The handle arm of a bolt cutter runs from a forged head to a soft hand grip.

- Head end: a steel spigot, 20.54 mm in diameter at its root, narrowing 1:20 over 68 mm. It has a ring groove 1.2 mm deep, with a 3 mm radius, 52 mm from the root. The joint must never work loose.
- Hand end: the grip covers the last 110 mm, and the middle of the hand is 483 mm from the spigot's root. A bead inside the grip, 0.8 mm high and 3 mm wide, needs a hold 9 to 12 mm from the arm's end.
- Load: up to 1,100 N square to the arm at the hand, without a lasting bend.
- Mass: 0.9 kg at most.
- Outside diameter no more than 25 mm, so that a gloved hand closes round the grip.
- Used in rain and mud. 20,000 a year.

A solid bar of 23 mm would weigh about 1.7 kg, so the arm is a tube. Drawn 42CrMo4 tube, 23 × 3 mm and bought tempered, weighs under 0.8 kg. Just past the spigot it bends with 1,100 N × 413 mm, and 838 mm³ of section modulus gives 540 N/mm² against a yield of about 750.

The mouth is bored to 20.5 mm and narrows 1:20 until it meets the 17 mm bore 70 mm in. It is pressed on the spigot, then dimpled with a ball punch into the groove at 52 mm. No weld softens the steel.

The taper leaves only 1.25 mm of wall at the mouth, where the spigot carries most of the bending. That lip may still take a slight set under the first full push.

The tube is 536 mm long. A groove 0.8 mm deep near the far end catches the grip's bead, and both ends have a small chamfer. Paint keeps the rain off.

CAD program (CadQuery, mm):

```python
"""Tube."""

import cadquery as cq

SEAT_D = 20.5
TAPER = 1 / 20
DIMPLE_AT, DIMPLE_D, DIMPLE_H = 52, 6, 1.2  # a ball punch stakes the tube from outside, on its +X side, into a groove of the spigot
TUBE_D, TUBE_L, TUBE_CHAMFER = 23, 536, 0.5
TUBE_WALL = 3
TUBE_BORE = TUBE_D - 2 * TUBE_WALL
SEAT_L = (SEAT_D - TUBE_BORE) / TAPER
BEAD_AT, BEAD_W, BEAD_H = TUBE_L - 12, 3, 0.8  # the grip's bead catches in this groove


def turned(points):
    """A solid of revolution from points (r, z) about Z."""
    return cq.Workplane("XZ").polyline(points).close().revolve(360, (0, 0, 0), (0, 1, 0))


def tube_blank():
    r, c = TUBE_D / 2, TUBE_CHAMFER
    groove = [(r, BEAD_AT), (r - BEAD_H, BEAD_AT), (r - BEAD_H, BEAD_AT + BEAD_W), (r, BEAD_AT + BEAD_W)]
    outside = [(r - c, 0), (r, c), *groove, (r, TUBE_L - c), (r - c, TUBE_L)]
    return turned([*outside, (TUBE_BORE / 2, TUBE_L), (TUBE_BORE / 2, SEAT_L), (SEAT_D / 2, 0)])


ball, seat = DIMPLE_D / 2, (SEAT_D - TAPER * DIMPLE_AT) / 2
dimple = cq.Workplane("YZ", origin=(seat - DIMPLE_H + ball, 0, DIMPLE_AT)).sphere(
    ball, direct=(0, 0, -1), angle1=0, angle2=90
)
punch = cq.Workplane("XY", origin=(TUBE_D / 2 - DIMPLE_H + ball, 0, DIMPLE_AT)).sphere(ball)
tube = tube_blank().union(dimple).cut(punch)

result = tube
```
